Design the table that carries the soft pad of a heat press. The pad is 380 × 290 mm, lies loose, and needs flat support to its edges.

The table rests on two aluminium risers. Measured from the table's centre, their flat tops cover x = 56.5 to 89.5 mm on each side and y = ±69 mm. Each has a 4 mm thick lip with 6 mm holes at x = ±64.5, y = ±50, open from below for a nut and spanner.

The heater presses with up to 3,000 N, spread over the pad. Garments are pulled over the edges all day, so nothing may snag. The shop's brake has a 20 mm die, which cannot hold a lip shorter than 14 mm. We build 4,000 a year.

The sides overhang the risers by 100 mm, so stiffness decides. A flat 3 mm sheet would sag about 0.7 mm at its ends under 3,000 N. Turning the edges down 14.5 mm raises the section's second moment from 650 to about 4,800 mm⁴, which would cut the sag to 0.1 mm if the risers bore the table over its full depth. They stop 76 mm short of its front and back, so the turned edges hang on plain sheet there, and the sag only falls to about 0.4 mm. The soft pad has to take that up. The same 14.5 mm is enough for the brake.

The sheet is S355 in its cold-forming grade, because the inside bend radius is only one thickness. Notches free the bends at the corners. Below them the edges run on and close each corner to a 0.5 mm seam. Above the seam, though, folding alone leaves each corner open 7 mm along both sides and 6.5 mm high, and the square tips of the edges point up into the opening, where a hem can catch. So each opening and seam is welded shut and ground to a ball corner of the bends' own 6 mm outside radius, ahead of coating. Grinding takes 2.5 mm off the square corner of the edges, so the weld is laid from inside as well, to keep the wall 3 mm thick.

Four 5 mm holes take self-clinching M5 studs, which leave the top flat under the pad. The blank is laser cut, folded on four sides, welded and ground at the corners, and powder coated.

The part in FreeCAD (millimetres):

```python
"""Table. The top face lies on z = 0."""

import FreeCAD as App
import Part
from FreeCAD import Vector

RISER_X = 82
RISER_W = 15
TABLE_STUD_Y = 50
TABLE_STUD_OFF = RISER_W / 2 + 10
TABLE_STUDS = [(s * (RISER_X - TABLE_STUD_OFF), y) for s in (-1, 1) for y in (-TABLE_STUD_Y, TABLE_STUD_Y)]
PLATEN_W, PLATEN_D = 380, 290
TABLE_T = 3
TABLE_EDGE = 14.5  # long enough to lie across the brake's die


def form(inset):
    """The solid under the table's outer face (inset 0) or its inner face (inset TABLE_T), with ball corners."""
    w, d = PLATEN_W - 2 * inset, PLATEN_D - 2 * inset
    box = Part.makeBox(w, d, TABLE_EDGE - inset, Vector(-w / 2, -d / 2, -TABLE_EDGE))
    # the upright edges and those around the top
    edges = [e for e in box.Edges if e.BoundBox.ZMax > -TABLE_EDGE / 2]
    return box.makeFillet(2 * TABLE_T - inset, edges)


# the corners are welded shut and ground round
table = form(0).cut(form(TABLE_T))

# for M5 self-clinching studs
holes = [Part.makeCylinder(5 / 2, TABLE_T + 2, Vector(x, y, -TABLE_T - 1)) for x, y in TABLE_STUDS]
table = table.cut(holes)

result = table
Part.show(result)
```
